The cap closes the outer end of a drone's slide-in battery, which weighs 0.59 kg and is pulled out by two sprung finger latches. Zero is the centre of the battery case's end face, 54 wide and 44 mm high; the hole in the hull to be hidden is 55 × 45 mm, with side slots out to ±35.5 mm. The latches lie 10.6 mm below centre. Each is 19.4 mm high and has a 4 mm thick tab, 13 to 17 mm from the middle when at rest, that a finger pushes 3.5 mm inward; pulling loads the cap with an assumed 50 N. A recess of 34 × 19.2 mm in the case, centred 11 mm up, takes a 29 × 15 mm gauge board, whose button (7 mm, 9 mm up) and four 2 mm light pipes (16 mm up, at ±2 and ±6) must reach the user. The board has screw holes 9 mm up, at ±11.5 mm, and its switch is 5.1 mm high; the button is a soft key cap, whose 10.4 mm rim is bonded to the inside of the cap. Each latch has a finger cup, 16 mm high, that reaches out to 33.5 mm from the middle. The case has pilot holes for four 2.2 × 9.5 mm tapping screws: two 11.4 mm up, at ±21.5 mm, and two in the middle, 4.6 and 16.6 mm down. Dust and dew; 100 a year.

A curved face, thin pockets and bosses in one piece, 100 times a year, call for PA12 powder printing. The visible side is painted.

At 84 × 48 mm the cap overlaps the hull's opening all round. It is 2.8 mm thick at the sides and crowned to 5.8 mm in the middle, which makes room for the gauge.

A rim reaches 2 mm into the case's recess and locates the cap. Inside it, a pocket 4.3 mm deep leaves a skin of 1.1 to 1.5 mm, pierced for button and light pipes. Two bosses hold the gauge board.

Each latch gets a slot from 9.5 to 17 mm. With a 4 mm tab in it, the slot's ends limit the travel to 3.5 mm. A 16 mm high window beside it admits the fingertip. The latch is taller than the window, so it bears on the cap when pulled. Four screws hold the cap, and their heads sink in over 2 mm of material. The latches pull midway between the lower two, which carry nearly all of those 50 N, about 25 N each. Over 7.5 mm of thread that shears the case's plastic with only 0.5 MPa.

The part in build123d (millimetres):

```python
"""Battery cap. X points into the case, Z up; the centre of the case's end face lies at X = -127.3, Y = 0, Z = 78.6."""

from build123d import *

TAIL_X = -127
TAP_PILOT = 1.7
CAP_W, CAP_H, CAP_EDGE, CAP_CROWN = 84, 48, 2.8, 5.8
PACK_H = 44
PACK_Z = 56.6
PACK_BACK = TAIL_X - 0.3
LATCH_Z = 68
LATCH_H = 19.4
LATCH_Y = 35
LATCH_TRAVEL = 3.5
LATCH_TAB = (13, 17)
LATCH_PLAY = 0.25
FINGER_H = 16
FINGER_WALL = 1.5
CAP_SCREWS = ((21.5, 90), (-21.5, 90), (0, 62), (0, 74))
GAUGE_ROOM, GAUGE_Z, GAUGE_FLOOR = (34, 19.2), 89.6, 4.3  # in the case's back, and so deep in the cap
GAUGE_HOLES = ((-11.5, -2), (11.5, -2))
GAUGE_LEDS = tuple((x, 5) for x in (-6, -2, 2, 6))
BUTTON, BUTTON_AT, BUTTON_GAP, SWITCH_H, LIGHT_PIPE = (7, 10.4, 0.5), (0, -2), 0.3, 5.1, (2, 6)  # button: diameter, flange, its thickness
CMIN = (Align.CENTER, Align.CENTER, Align.MIN)
CMAX = (Align.CENTER, Align.CENTER, Align.MAX)
SIDES = (1, -1)


def block(x, y, z, mode=Mode.ADD):
    """A box between two values on each axis."""
    with Locations((min(x), min(y), min(z))):
        Box(abs(x[1] - x[0]), abs(y[1] - y[0]), abs(z[1] - z[0]), align=(Align.MIN,) * 3, mode=mode)


PACK_MID = PACK_Z + PACK_H / 2
GAUGE_RISE = BUTTON[2] + BUTTON_GAP + SWITCH_H  # from the gauge board to the floor of the cap
GAUGE_AT = Location(Plane((PACK_BACK - GAUGE_FLOOR + GAUGE_RISE, 0, GAUGE_Z), x_dir=(0, -1, 0), z_dir=(-1, 0, 0)))  # the board's top, which looks aft

half, (near, far), (wide, high) = CAP_W / 2, LATCH_TAB, GAUGE_ROOM
with BuildPart() as cap:
    with BuildSketch(Plane.XY.offset(PACK_Z - 5)):
        with BuildLine():
            ThreePointArc((PACK_BACK - CAP_EDGE, half + 0.5), (PACK_BACK - CAP_CROWN, 0), (PACK_BACK - CAP_EDGE, -half - 0.5))
            Polyline((PACK_BACK - CAP_EDGE, -half - 0.5), (PACK_BACK, -half - 0.5), (PACK_BACK, half + 0.5), (PACK_BACK - CAP_EDGE, half + 0.5))
        make_face()
    extrude(amount=CAP_H + 10, dir=(0, 0, 1))
    with BuildSketch(Plane.YZ.offset(PACK_BACK + 1)) as face:
        with Locations((0, PACK_MID)):
            Rectangle(CAP_W, CAP_H)
        fillet(face.vertices().group_by(Axis.Y)[-1], 15)
        fillet(face.vertices().group_by(Axis.Y)[0], 6)
    extrude(amount=-10, mode=Mode.INTERSECT)
    for inside, start, mode in ((0.3, PACK_BACK, Mode.ADD), (1.6, PACK_BACK - GAUGE_FLOOR, Mode.SUBTRACT)):  # a pilot, and in it the gauge's room
        block((start, PACK_BACK + 2), (inside - wide / 2, wide / 2 - inside), (GAUGE_Z - high / 2 + inside, GAUGE_Z + high / 2 - inside), mode)
    with Locations(GAUGE_AT):
        with Locations(*GAUGE_HOLES):
            Cylinder(2.6, GAUGE_RISE, align=CMIN)
            Cylinder(TAP_PILOT / 2, GAUGE_RISE, align=CMIN, mode=Mode.SUBTRACT)
        for places, d in (([BUTTON_AT], BUTTON[0] + 1.6), (GAUGE_LEDS, LIGHT_PIPE[0] + 0.15)):
            with Locations(*places):
                Cylinder(d / 2, 2 * GAUGE_RISE, align=CMIN, mode=Mode.SUBTRACT)
    with BuildSketch(Plane.YZ.offset(PACK_BACK)):  # a slot that stops each latch's tab, and a window for the finger
        for s in SIDES:
            with Locations((s * (near - LATCH_TRAVEL + far) / 2, LATCH_Z)):
                Rectangle(far - near + LATCH_TRAVEL, LATCH_H + 2 * LATCH_PLAY)
            with Locations((s * (near + LATCH_Y - FINGER_WALL) / 2, LATCH_Z)):
                RectangleRounded(LATCH_Y - FINGER_WALL - near, FINGER_H, 3.5)
    extrude(amount=-2 * CAP_CROWN, mode=Mode.SUBTRACT)
    with Locations(Plane.YZ.offset(PACK_BACK)), Locations(*CAP_SCREWS):
        Cylinder(1.25, 2, align=CMAX, mode=Mode.SUBTRACT)
        with Locations((0, 0, -2)):
            Cylinder(2.4, 6, align=CMAX, mode=Mode.SUBTRACT)

result = cap.part
```
